We need a cam that turns a shaft's swing into the stroke of two contact plungers, one for each direction.

Take the shaft axis as datum, with the rear face of the driver as zero and distances rearwards. The shaft is 12 mm round with two flats 8.96 mm apart, which lie level at centre. A circlip face stands at 18.8 mm. The plungers' noses lie between 11.9 and 18.2 mm; they are PBT with 30% glass, half-round, 2.5 mm radius at the rear and narrowing by 0.5° a side towards the driver, centred 13.5 mm either side of the axis and 13.7 mm below it. They move straight down and push back with up to 8 N.

At centre neither is pressed. Turning one way must press only that side's plunger: 1 mm opens a contact, 3 mm closes another by 25°, and 5.2 mm is the end of its stroke. The shaft swings 75° each way. The housing wall passes 21.6 mm above the axis. Greased, −25 to +70 °C, 10 million swings; 20,000 a year.

Sliding on greased plastic noses suits acetal, injection moulded. But the glass in the noses can wear it, so the pair must run its 10 million swings on test before the material is settled. The shape is a disc of 20 mm radius with one flat 8.0 mm below the axis, so each end of the flat works one plunger.

The flat touches a nose at 12.6°, reaches 1 mm at 15.9° and 3 mm at 23.5°. The corners are rounded to 2 mm. Then the round rim takes over: √(22.44² − 13.5²) − 13.7 = 4.2 mm of stroke, which stays constant to 75° and leaves 1.0 mm unused.

The bore stands 0.06 mm off each of the shaft's flats, which reach 4 mm either side of the middle, so the cam can lag the shaft by 0.06 / 4 = 0.015 rad, or 0.9°. The second contact therefore closes by 23.5 + 0.9 = 24.4° at the latest. With the flat only 7.8 mm below the axis, it might close only at 25.1°, 0.1° late.

The disc is 7.5 mm thick to cover the noses, and hollowed to 2 mm walls with cross ribs, because a solid disc would sink. A sleeve carries the length to 18.4 mm, which fills the space up to the driver with 0.4 mm of play at the circlip. The working edge has 0.5° of draft.

The model, in CadQuery:

```python
"""Cam, about the shaft's axis, with y up at centre.

z = 0 is the cam's rear face, 18.4 mm behind the driver's rear face, and z runs forwards to the driver.
Only BOSS_END, SHAFT_STEP and CAM_Z count from the housing's front face.
"""

import math
import cadquery as cq

BOSS_END = -14.5
SHAFT_D = 12
SHIM_T = 0.5
SHAFT_STEP = BOSS_END - SHIM_T - 0.1
FLATS = 9
DRIVER_T = 8
CAM_R, CAM_FLAT, CAM_T, CAM_WALL, CAM_Z = 20, 8.0, 7.5, 2, -41.5
CAM_L = SHAFT_STEP - DRIVER_T - CAM_Z
SLIGHT = 0.6
NOSE_DRAFT = 0.5
CORNER_R = 2


def slope(height, draft):
    return abs(height) * math.tan(math.radians(draft))


def two_flats(play, root, tip, draft):
    """The shaft's driving section, grown by so much, narrowing from root to tip."""
    r, y = SHAFT_D / 2 + play, FLATS / 2 + play
    s = slope(tip - root, draft)
    shaft = (
        cq.Workplane("YZ")
        .polyline([(0, root), (r, root), (r - s, tip), (0, tip)])
        .close()
        .revolve(360, (0, 0), (0, 1))
    )
    flats = (
        cq.Workplane("YZ")
        .polyline([(-y, root), (y, root), (y - s, tip), (s - y, tip)])
        .close()
        .extrude(SHAFT_D, both=True)
    )
    return shaft.intersect(flats)


# each corner of the flat works one plunger; the rim is the dwell
nose = slope(CAM_T, NOSE_DRAFT)  # lies flat on the plungers' noses
corner_y = CORNER_R - CAM_FLAT
corner_x = math.sqrt((CAM_R - CORNER_R) ** 2 - corner_y**2)
turn = math.degrees(math.atan2(corner_x, -corner_y))  # from the flat round to the rim
up = cq.Vector(0, 0, 1)
rim = cq.Workplane(
    obj=cq.Solid.makeCone(CAM_R - nose, CAM_R, CAM_T, cq.Vector(0, 0, 0), up, 360 - 2 * turn)
).rotate((0, 0, 0), (0, 0, 1), turn - 90)
corner = cq.Workplane(
    obj=cq.Solid.makeCone(
        CORNER_R - nose, CORNER_R, CAM_T, cq.Vector(corner_x, corner_y, 0), up, turn
    )
).rotate((corner_x, corner_y, 0), (corner_x, corner_y, 1), -90)
flat = (
    cq.Workplane("YZ")
    .polyline([(0, 0), (nose - CAM_FLAT, 0), (-CAM_FLAT, CAM_T), (0, CAM_T)])
    .close()
    .extrude(corner_x, both=True)
)
cam = rim.union(flat).union(corner).union(corner.mirror("YZ"))

# the hollow leaves a wall around the shaft and a cross of ribs
hub_r = SHAFT_D / 2 + CAM_WALL
hub_y = FLATS / 2 + CAM_WALL
hub_x = math.sqrt(hub_r**2 - hub_y**2)
hub = (
    cq.Workplane("XY")
    .moveTo(hub_x, -hub_y)
    .threePointArc((hub_r, 0), (hub_x, hub_y))
    .lineTo(-hub_x, hub_y)
    .threePointArc((-hub_r, 0), (-hub_x, -hub_y))
    .close()
)
hollow = (
    cq.Sketch()
    .circle(CAM_R - CAM_WALL)
    .push([(0, CAM_R - (CAM_FLAT - CAM_WALL))])
    .rect(2 * CAM_R, 2 * CAM_R, mode="i")
    .reset()
    .face(hub.val(), mode="s")
    .rect(2 * CAM_R, 1.5, mode="s")
    .rect(1.5, 2 * CAM_R, mode="s")
    .vertices()
    .fillet(0.6)
)
pockets = (
    cq.Workplane("XY", origin=(0, 0, CAM_T))
    .placeSketch(hollow)
    .extrude(CAM_WALL - CAM_T, taper=1)
    .faces("<Z")
    .edges()
    .fillet(0.4)
)

result = (
    two_flats(CAM_WALL, CAM_T, CAM_L, 1)  # spacer up to the driver
    .union(cam.cut(pockets))
    .cut(two_flats(0.4, CAM_L, CAM_T, 1))
    .cut(two_flats(0.04 + slope(CAM_T, SLIGHT), CAM_T, 0, SLIGHT))
)
```
